- Rear shell of a camera pod on a toy cat's collar; it carries the board and holds both collar straps.
- Datum: the neck's surface on the lens axis; x across, y up, z forward. The neck is a cylinder of 81 mm radius, its axis parallel to y.
- Front shell: meets this one 4.9 mm off the neck. It has bosses at (±20, ±7.5), faces at z = 8, with 1.4 mm pilot holes, and 2.3 mm sockets at (±20.3, 1).
- Board: 1 mm thick, underside at z = 7, 2 mm holes on the boss axes, 2.3 mm holes on the socket axes; microphone holes at (±11.5, -8.5).
- Rubber sound ducts, 5 x 6.8 mm, centred on (±11.5, -9.4), need 5.4 mm under the board and a way to outside air.
- Straps: 3.4 mm thick, 1.5 mm off the neck, each with an upright eye of about 3.3 x 8.5 mm at x = ±28.5.
- Cable plug on the axis: 10 x 4 mm, with a 13 x 7 mm flange at z = 1.75 to 2.75.
- A child pulls the pod with 90 N. 10,000 a year.

Everything in the pod stacks on this shell, so it is one PC-ABS injection moulding, tough enough for a child's pull. It is a curved tray 61 mm long with a 1.5 mm floor that fits the neck.

Two pegs, about 2.7 x 7.9 mm at the floor, stand through the straps' eyes. The straps follow the neck and leave at about 20° to the pod's face, so half the 90 N outward means 45/tan 20° = 124 N across each peg. About 1.7 mm above the floor, that is 210 N·mm on a section of about 8.4 mm³, or 25 MPa, some half of the plastic's strength.

Four bosses carry the board at z = 7. Screws enter from the neck side, out of sight, with their heads sunk in 3.6 mm wells under 1.2 mm of plastic. Two pins line up board and front. They sit 1 mm above the middle, so the board fits only one way round.

The plug's opening is 10.6 x 4.6 mm. Its flange can't pass, so a tug on the cable stops at the floor. Each sound duct has a shallow seat, and a 1 mm slot through the lower wall leads to open air.

CAD program (FreeCAD, mm):

```python
"""Pod back."""

import math
import FreeCAD as App
import Part
from FreeCAD import Vector

FAR = 320  # beyond the cat
DRAFT, PIN_DRAFT, LEAD_IN = 1, 0.6, 0.3
PLAY = 0.3
STRAP_T = 3.4
PEG = (2.8, 8)
PEG_X = 28.5
BEND_R = 81
POD_WALL = 1.5
POD_ROWS = [(-13, 84, 30), (17, 73, 27.6)]  # z, length, height
POD_RIM = POD_WALL + STRAP_T  # the shells meet this far off the neck
POD_CHANNEL, POD_BACK_L = 25.6, 61  # between the back's walls; its length
POD_BOARD_Z = 7
POD_SCREWS, POD_SCREW, POD_WELL = (40, 15), (1.7, 6), 3.6
POD_PINS, POD_PIN = [(20.3, 1), (-20.3, 1)], (2, 3.5)  # they line up back, board and front, one way round only
POD_PLUG = (10, 4, 6)
MIC_X = 11.5
MIC_PORT = 1
BOOT = (5, 6.8)
BOOT_Y = -9.4
BOOT_PAD = 1.6
POD_WELL_Z = POD_BOARD_Z - 1.2
UP = Vector(0, 0, 1)


def post(d, root, tip, at, draft=DRAFT):
    """A drafted boss or well, d across at its tip."""
    height = tip - root
    return Part.makeCone(d / 2 + height * math.tan(math.radians(draft)), d / 2, height, Vector(*at, root))


def bore(d, z0, z1, at):
    return Part.makeCylinder(d / 2, z1 - z0, Vector(*at, z0))


def slab(size, z0, z1, r=0, draft=0, at=(0, 0)):
    """A block from z0 to z1 with corners of radius r; it narrows by its draft."""

    def outline(z, less):
        x, y = [side / 2 for side in grown(size, -less)]
        middle = Vector(*at, z)
        if not r:
            points = [middle + Vector(i * x, j * y, 0) for i, j in ((-1, -1), (1, -1), (1, 1), (-1, 1))]
            return Part.makePolygon(points + points[:1])
        radius = r - less
        x, y = x - radius, y - radius
        arcs = [
            Part.makeCircle(radius, middle + Vector(i * x, j * y, 0), UP, start, start + 90)
            for i, j, start in ((1, 1, 0), (-1, 1, 90), (-1, -1, 180), (1, -1, 270))
        ]
        edges = []
        for arc, following in zip(arcs, arcs[1:] + arcs[:1]):
            edges += [arc, Part.makeLine(arc.valueAt(arc.LastParameter), following.valueAt(following.FirstParameter))]
        return Part.Wire(edges)

    if draft:
        less = abs(z1 - z0) * math.tan(math.radians(draft))
        return Part.makeLoft([outline(z0, 0), outline(z1, less)], True, True)
    return Part.Face(outline(z0, 0)).extrude(Vector(0, 0, z1 - z0))


def grown(size, by):
    return [side + 2 * by for side in size[:2]]


def corners(size):
    return [(i * size[0] / 2, j * size[1] / 2) for i in (-1, 1) for j in (-1, 1)]


def round_neck(off):
    """All that lies within off of the neck, in the pod's frame."""
    return Part.makeCylinder(BEND_R + off, 80, Vector(0, -40, -BEND_R), Vector(0, 1, 0))


def chamfer_top(shape, z, size):
    return shape.makeChamfer(size, [e for e in shape.Edges if abs(e.CenterOfMass.z - z) < 0.01])


def pod_body():
    rows = []
    for z, length, height in POD_ROWS:
        r = height / 2
        x = length / 2 - r
        rows.append(Part.Wire([
            Part.makeCircle(r, Vector(x, 0, z), UP, -90, 90),
            Part.makeLine(Vector(x, r, z), Vector(-x, r, z)),
            Part.makeCircle(r, Vector(-x, 0, z), UP, 90, 270),
            Part.makeLine(Vector(-x, -r, z), Vector(x, -r, z)),
        ]))
    return Part.makeLoft(rows, True, True)


def make_pod_back():
    room = slab((FAR, POD_CHANNEL), POD_RIM + 1, POD_ROWS[0][0], draft=DRAFT).cut(round_neck(POD_WALL))
    back = pod_body().common(round_neck(POD_RIM)).cut(room)
    back = back.common(slab((POD_BACK_L, FAR), -POD_BOARD_Z, POD_BOARD_Z, draft=DRAFT))

    added = [post(POD_WELL + 2.2, -4, POD_BOARD_Z, at) for at in corners(POD_SCREWS)]
    for x in (PEG_X, -PEG_X):
        peg = slab(PEG, -POD_BOARD_Z, POD_RIM, PEG[0] / 2 - 0.1, PIN_DRAFT, at=(x, 0))
        added.append(chamfer_top(peg, POD_RIM, 2 * LEAD_IN))
    for at in POD_PINS:
        added.append(post(POD_PIN[0] + 1, -4, POD_BOARD_Z, at, PIN_DRAFT))
        pin_top = POD_BOARD_Z + POD_PIN[1]
        pin = post(POD_PIN[0] - 0.06, POD_BOARD_Z, pin_top, at, PIN_DRAFT)
        added.append(chamfer_top(pin, pin_top, 0.5))
    for x in (MIC_X, -MIC_X):
        added.append(slab(grown((BOOT[0], BOOT[1] + 0.4), 1.1), -2, BOOT_PAD + 1.5, at=(x, BOOT_Y), draft=DRAFT))
    back = back.fuse(added).removeSplitter()
    back = back.cut(round_neck(0))

    removed = []
    for x in (MIC_X, -MIC_X):
        removed.append(slab(grown(BOOT, 0.05), BOOT_PAD, POD_BOARD_Z, at=(x, BOOT_Y)))
        removed.append(slab((MIC_PORT, 8), POD_RIM - 2, POD_BOARD_Z, at=(x, BOOT_Y - 4)))
    removed.append(slab(grown(POD_PLUG, PLAY), -2, POD_RIM, 1))
    for at in corners(POD_SCREWS):
        removed.append(post(POD_WELL, -5, POD_WELL_Z, at))
        removed.append(bore(POD_SCREW[0] + 0.2, 0, POD_BOARD_Z, at))
    for tool in removed:
        back = back.cut(tool)
    return back.removeSplitter()


result = make_pod_back()
Part.show(result)
```
